A drone's battery tray slides home against two posts, which also help to hang the bay's floor from the body. Please design the post; we need 400 a year.

Take as datum the floor's top face on the post's screw line. The body's underside is 114 mm above it. One M3 screw comes through each of the two sheets on that line.

The tray is 2 mm thick and arrives level, with its underside 8 mm above the floor. Its front edge must stop 4.5 mm from the screw line and may not lift or drop there. The pack on it is 6 kg, and its end face comes to 8.5 mm from the screw line, above the tray. The user pushes the tray in without seeing the post.

Pack and a 10 kg payload hang on six posts. At 2 g that is about 53 N for each. Keep it light: the frame is short of mass.

At 53 N strength hardly matters; stiffness in the hand and low mass do. The post is a 6 x 13 bar of 6061, 114 long, with an M3 thread 7 deep in each end.

Three slots of 28 x 10 pierce it and leave two strips of 1.5 x 6. Those carry 53 / 18 = 3 MPa. The ends stay solid around the threads.

The foot thickens to 11 mm over its lowest 13 mm, to house a groove for the tray. The groove is 3.5 deep, and its floor lies 4.5 from the screw line, so it stops the edge where asked. At 2.4 high it leaves 0.4 over the tray and holds it both up and down. The mouth's lips have 0.4 chamfers, which catch an edge up to 0.4 low or 0.8 high, so a level tray pushed in unseen finds its way. The groove's wider flares open only toward the post's sides, and don't guide the tray. The foot ends 8 mm from the screw line, just clear of the pack.

All of it is milled, then anodised.

The model, in FreeCAD:

```python
"""Stop post. Its foot has a groove, toward -x, for the battery tray."""

import FreeCAD as App
import Part
from FreeCAD import Vector

M3 = 3
TAP_DEPTH = 7  # of the thread in each end
LEAD_IN = 0.4
PLATE_T = 2
HANG_L = 114
TRAY_UP = 8
TRAY_PLAY = 0.4
BAR_T, BAR_FOOT_T, BAR_FOOT_H = 6, 11, 13
BAR_GROOVE, BAR_FLARE = 3.5, (2.5, 1)  # takes the tray's front edge
STOP_POST_W = 13
STOP_SLOT = (28, 10)
STOP_SLOT_PITCH = 29.5
STOP_SLOTS = 3
BAR_SLOTS_Z = 59


def mirrored(half):
    """The corners of an outline that is symmetric about the y axis, from those of its right half."""
    return half + [(-x, y) for x, y in reversed(half)]


def groove_outline(width):
    """Seen into the groove: across the bar, and up from its foot."""
    low, high, (run, rise) = TRAY_UP, TRAY_UP + PLATE_T + TRAY_PLAY, BAR_FLARE
    corners = mirrored([(width / 2 - run, low), (width / 2 + run, low - 2 * rise), (width / 2 + run, high + 2 * rise), (width / 2 - run, high)])
    points = [Vector(0, x, y) for x, y in corners]
    return Part.Face(Part.makePolygon(points + points[:1]))


def upright_slot(length, width, z):
    """A slot through the bar, centred at height z."""
    x, r = -BAR_T / 2, width / 2
    low, high = z - length / 2 + r, z + length / 2 - r
    outline = Part.Wire([
        Part.LineSegment(Vector(x, r, low), Vector(x, r, high)).toShape(),
        Part.Arc(Vector(x, r, high), Vector(x, 0, high + r), Vector(x, -r, high)).toShape(),
        Part.LineSegment(Vector(x, -r, high), Vector(x, -r, low)).toShape(),
        Part.Arc(Vector(x, -r, low), Vector(x, 0, low - r), Vector(x, r, low)).toShape(),
    ])
    return Part.Face(outline).extrude(Vector(BAR_T, 0, 0))


def tray_bar(width, slot, pitch, count, screws_y):
    """A pierced bar between the bay's floor, at z = 0, and the body's underside."""
    bar = Part.makeBox(BAR_T, width, HANG_L, Vector(-BAR_T / 2, -width / 2, 0))
    for i in range(count):
        bar = bar.cut(upright_slot(*slot, BAR_SLOTS_Z + (i - (count - 1) / 2) * pitch))
    for y in screws_y:
        for z in (0, HANG_L):
            bar = bar.cut(Part.makeCylinder(M3 / 2, 2 * TAP_DEPTH, Vector(0, y, z - TAP_DEPTH)))
    return bar


toe = BAR_T / 2 - BAR_FOOT_T
post = tray_bar(STOP_POST_W, STOP_SLOT, STOP_SLOT_PITCH, STOP_SLOTS, [0])
foot = Part.makeBox(BAR_FOOT_T - BAR_T, STOP_POST_W, BAR_FOOT_H, Vector(toe, -STOP_POST_W / 2, 0))
post = post.fuse(foot).removeSplitter()
groove = groove_outline(STOP_POST_W).translated(Vector(toe, 0, 0)).extrude(Vector(BAR_GROOVE, 0, 0))
post = post.cut(groove).removeSplitter()

# the groove's two long edges on the toe
lips = [
    e for e in post.Edges
    if abs(e.CenterOfMass.x - toe) < 1e-4
    and abs(e.CenterOfMass.y) < 1e-4
    and 1 < e.CenterOfMass.z < BAR_FOOT_H - 1
]
post = post.makeChamfer(LEAD_IN, lips)

result = post
Part.show(result)
```
